A delivery robot's drive wheel is drawn out sideways for service, through an opening in the edge of the floor plate. This part closes that opening and holds the lower edge of the side cover.

Datum: y from the middle of the opening, z up from the plate's top, x inward from the plane on which the cover seats.

- Floor plate: steel, 6 mm. The opening runs from y -88 to +88. M5 threads at y ±97, x 6, reached from above only.
- Side cover: 3 mm wall, held from outside by M4 x 10 screws at y -76 and +84, z 17.
- The turning wheel hub comes out to x 14.5.
- A kick of 300 N on the cover may arrive at one screw.
- It must come off quickly, and one piece should serve the left and right sides.
- Indoor use; 2,000 a year.

The part is a removable bridge, so I make it a plain bar: 6061 aluminium, 12 x 25 mm, sawn to 210 mm. That laps 17 mm onto the floor at each end. Two 5.5 mm holes run down through the full height at y ±97 for long M5 screws, driven from above.

The 12 mm thickness leaves 3.2 mm of wall beside those holes and keeps 2.5 mm clear of the hub. The 25 mm height leaves 6 mm of metal above the cover's threads. These M4 threads go right through, so the same bar takes its screws from either face and fits both sides of the robot.

With the whole 300 N at the screw at y -76, the bar bends with 300 x 21 x 173 / 194 = 5,600 N mm. At the threaded hole 504 mm³ is left, which gives 11 MPa. Sawing, drilling and tapping in a jig is all it needs.

The part in OpenSCAD (millimetres):

```openscad
// Wheel rail. Closes the floor's rim outside a drive wheel, and takes the lower screws of the side cover.
//
// Here x is 0 at the middle of the bar's thickness, 6 mm inward from the plane on which the cover seats.

$fn = 96;

MID = 4;  // y of the midpoint between the side cover's two screws
SIDE_SCREW_Y = 80;
LOW_SCREW_Z = 56;
FLOOR_Z = 33;
FLOOR_T = 6;
FLOOR_TOP = FLOOR_Z + FLOOR_T;
COVER_BLOCK_H = 25;
RAIL_T = 12;
RAIL_HALF = 105;
RAIL_SCREWS = [for (y = [-97, 97]) [0, y]];
CLEAR_5 = 5.5;  // ISO 273 clearance hole
SIDES = [-1, 1];
eps = 0.1;

// Plain holes up from z = 0; tapped ones have their thread's major diameter.
module holes(points, d, depth) {
    for (p = points)
        translate([p[0], p[1], -eps])
            cylinder(d = d, h = depth + 2 * eps);
}

difference() {
    translate([-RAIL_T / 2, -RAIL_HALF, 0])
        cube([RAIL_T, 2 * RAIL_HALF, COVER_BLOCK_H]);

    translate([-RAIL_T / 2, 0, 0])
        rotate([90, 0, 90])
            holes([for (side = SIDES) [MID + side * SIDE_SCREW_Y, LOW_SCREW_Z - FLOOR_TOP]], 4, RAIL_T);

    holes(RAIL_SCREWS, CLEAR_5, COVER_BLOCK_H);
}
```
